We hang the cabinet door late, once the wiring behind it is done, so its two hinges need pins that go in from outside and can be taken out again years later.

Each hinge is a stack of three stainless steel knuckles with 10.3 mm bores and 18 mm outside diameter. Measured from the stack's lower face, it is 102.5 mm high, including 0.5 mm of play for the door's knuckle in the middle. The outer two knuckles are welded to the cabinet, the middle one to the door. Below each stack there is free space for the pin's whole length; above the upper one, the housing's floor leaves only 77 mm.

The door swings by hand through 110°, perhaps a few times a year, in rain and frost, and nobody will oil it. Its weight rests on the knuckles' faces. The pin takes the sideways forces: 350 N from the door's seal and, square to that, 160 N from the overhanging weight. It must not work its way out in either direction. Yearly need: 600.

Rarely moved, never oiled and always damp: the pin's main risk is seizing. Stainless steel on stainless knuckles tends to gall, and plain steel would rust in the bores. Brass C360 does neither and cuts easily.

The pin is drawn 10 mm bar, used at its own diameter, which leaves 0.3 mm of play in the bores. Only the ends are worked on the lathe: faced, chamfered and grooved. A headed pin would mean turning the whole length down from thicker bar.

The grooves are 8 mm in diameter and 1.05 mm wide, for 1 mm retaining clips, and lie 103.5 mm apart, 1 mm more than the stack's height. Beyond each groove 3 mm of full diameter remains, which makes the pin 111.6 mm long. With the upper clip off, it can be pushed out downward; upward, the upper hinge lacks the room.

With the grooves only 102.5 mm apart, the clips would have 2 × 0.05 = 0.1 mm to spare over the stack, and welding scatters its height by more than that: on a taller stack the second clip wouldn't go in. The extra 1 mm gives them 1.1 mm to spare.

The forces add up to 385 N over two shear planes: 385 / (2 × 78.5) = 2.5 MPa. The thinner grooves lie outside the knuckles and carry none of it.

CAD program (CadQuery, mm):

```python
"""Hinge pin. A clip at each end; z = 0 where the lower groove ends."""

import cadquery as cq

E_CLIP = {8: (6, 12, 0.7), 10: (8, 16, 1), 12: (9, 18.5, 1.1), 16: (12, 23, 1.3)}  # DIN 6799 by shaft: groove, outside, thickness
END_PLAY = 0.5  # between links on one pin
KNUCKLE_L = 34
HINGE_PIN_D = 10
HINGE_L = 3 * KNUCKLE_L + END_PLAY
CLIP_PLAY = 1  # welding scatters the stack's height

groove_d = E_CLIP[HINGE_PIN_D][0]
groove_w = E_CLIP[HINGE_PIN_D][2] + 0.05
end_l = groove_w + 3
span = HINGE_L + CLIP_PLAY  # between the grooves

# A shaft along z with both ends chamfered
pin = (
    cq.Workplane("XY", origin=(0, 0, -end_l))
    .circle(HINGE_PIN_D / 2)
    .extrude(span + 2 * end_l)
    .faces("<Z or >Z")
    .edges()
    .chamfer(0.5)
)

# The grooves that take a DIN 6799 clip
for z in (-groove_w, span):
    groove = (
        cq.Workplane("XY", origin=(0, 0, z))
        .circle(HINGE_PIN_D / 2 + 1)
        .circle(groove_d / 2)
        .extrude(groove_w)
    )
    pin = pin.cut(groove)

result = pin
```
